In a CT scanner the X-ray source is bolted to a turning disc. If one of its bolts fails, something must stop it from sliding outward. That is this part's only job. One per scanner, 30 a year.

Radii are from the rotor's axis, along the source's centreline.
- Source and collimator weigh about 17 kg, with their centre at about 280 mm. The disc makes one turn a second about a level axis.
- The source's outer face is at 352 mm and is flat for 99 mm to each side. From 35 mm above the disc it is cut into cooling fins.
- The disc is 12 mm thick, has a radius of 380 mm, and has M8 threads at 362 mm, 40 mm to each side.
- Nothing may stand out past the disc's rim.

The worst moment is at the bottom of the turn, when weight and centrifugal force add up: 17 kg × (9.81 + 0.28 × 39.5) = 355 N outward. Two M8 screws hold that many times over, so the shape follows from the room.

A plain bar lies against the source's outer face. It is 24 mm high, so it meets the solid part of the case and stays 11 mm below the fins. At 20 mm wide the screws sit in its middle. At 112 mm long its outer corners reach a radius of 376 mm, just inside the disc's rim, and it backs the source well to both sides of the centre.

It is milled from 6061 with two 9 mm holes, then turned over and faced. Its screws stay loose until the source is in place. The play in the holes then lets the fitter push the bar up against the source before tightening, so there is no gap for the source to gather speed in. Corners are rounded to 3 mm.

CAD program (build123d, mm):

```python
"""Source keeper. The shoulder that the source leans on, should a bolt fail.

z = 0 lies on the disc; the origin is the bar's middle, 362 mm from the rotor's axis, and y points outward."""

from build123d import *

KEEPER_W, KEEPER_H, KEEPER_BOLTS = 20, 24, (-40, 40)
CLEAR = {3: 3.4, 4: 4.5, 5: 5.5, 6: 6.6, 8: 9, 10: 11}
HIGH = (Align.CENTER, Align.CENTER, Align.MAX)
FLIP = Rot(180, 0, 0)


def spots(points, z=0, frames=(Pos(),), flip=False):
    return [frame * Pos(x, y, z) * (FLIP if flip else Pos()) for frame in frames for x, y in points]


def bore(d, depth):
    Cylinder(d / 2, depth, align=HIGH, mode=Mode.SUBTRACT)


with BuildPart() as bar:
    with BuildSketch():
        RectangleRounded(112, KEEPER_W, 3)
    extrude(amount=KEEPER_H)
    with Locations(*spots([(u, 0) for u in KEEPER_BOLTS], KEEPER_H)):
        bore(CLEAR[8], KEEPER_H)

result = bar.part
```
